Please close the underside of a handheld tool's foot, a box that holds its driver board. The part also has to hold the board up, and the tool is set down on it.

Heights are from the sole, positions from the middle of the foot. The opening is a recess of 48.6 x 41.6 mm, 2.2 mm deep. Above its ledge the box is 46.2 x 39.2 mm inside. The board's underside lies at 4.4 mm and the board is 1.6 mm thick. Its 3.2 mm holes are at (-18.5, -15), (-18.5, 3.5), (18.5, -15) and (18.5, 15). Posts with M3 threads stand on the board's top at the same four points.

Nothing may protrude below the sole. Expect road grit and frequent removal for service. We need 25 a year.

The part must clamp the board against the posts, so its height at the screws matters more than its fit on the ledge.

At 25 a year I print it in PA12 powder, with no tool to pay for. The plate is 48.2 x 41.2 mm, which leaves 0.2 mm all round. It is 2 mm thick in a 2.2 mm recess, so it does not land on the ledge first. Four bosses, 7.6 mm across, rise to 4.4 mm and meet the board's underside. The screws then squeeze boss, board and post in one stack.

The holes are 3.4 mm, with countersinks 7.1 mm wide at the mouth. An M3 countersunk head of 6.7 mm sits 0.2 mm above the sole. A 0.4 mm chamfer round the plate's upper edge helps it into the recess.

The part in FreeCAD (millimetres):

```python
"""Foot lid."""

import FreeCAD as App
import Part
from FreeCAD import Vector

HALF = 22
PLAY = 0.2  # beside printed faces
LEAD_IN = 0.4
BOSS_D = 8.4
M3_CLEAR = 3.4
SUNK_HEAD = 6.72  # ISO 10642 M3
FOOT_L = 51
LID_T, LID_STEP = 2, 1.2
BOARD_Z = 4.4
LID_SCREWS = [(-18.5, -15), (-18.5, 3.5), (18.5, -15), (18.5, 15)]  # from the foot's middle


def barrel(d, start, end):
    """A cylinder from one point to another."""
    way = end - start
    return Part.makeCylinder(d / 2, way.Length, start, way)


def countersink(d, mouth, way, to_d):
    """A cone of 90 degrees, d across at the mouth of a hole that runs that way."""
    return Part.makeCone(d / 2, to_d / 2, (d - to_d) / 2, mouth, way)


def bore(d, mouth, end, lead_in):
    """A hole with a chamfered mouth."""
    return barrel(d, mouth, end).fuse(countersink(d + 2 * lead_in, mouth, end - mouth, d))


length = FOOT_L - 2 * (LID_STEP + PLAY)
width = 2 * (HALF - LID_STEP - PLAY)
lid = Part.makeBox(length, width, LID_T, Vector(-length / 2, -width / 2, 0))
lid = lid.makeChamfer(LEAD_IN, [e for e in lid.Edges if e.CenterOfMass.z > LID_T - 0.01])
for x, y in LID_SCREWS:
    lid = lid.fuse(barrel(BOSS_D - 0.8, Vector(x, y, LID_T), Vector(x, y, BOARD_Z)))
    lid = lid.cut(bore(M3_CLEAR, Vector(x, y, 0), Vector(x, y, BOARD_Z), (SUNK_HEAD - M3_CLEAR) / 2 + PLAY))

result = lid.removeSplitter()
Part.show(result)
```
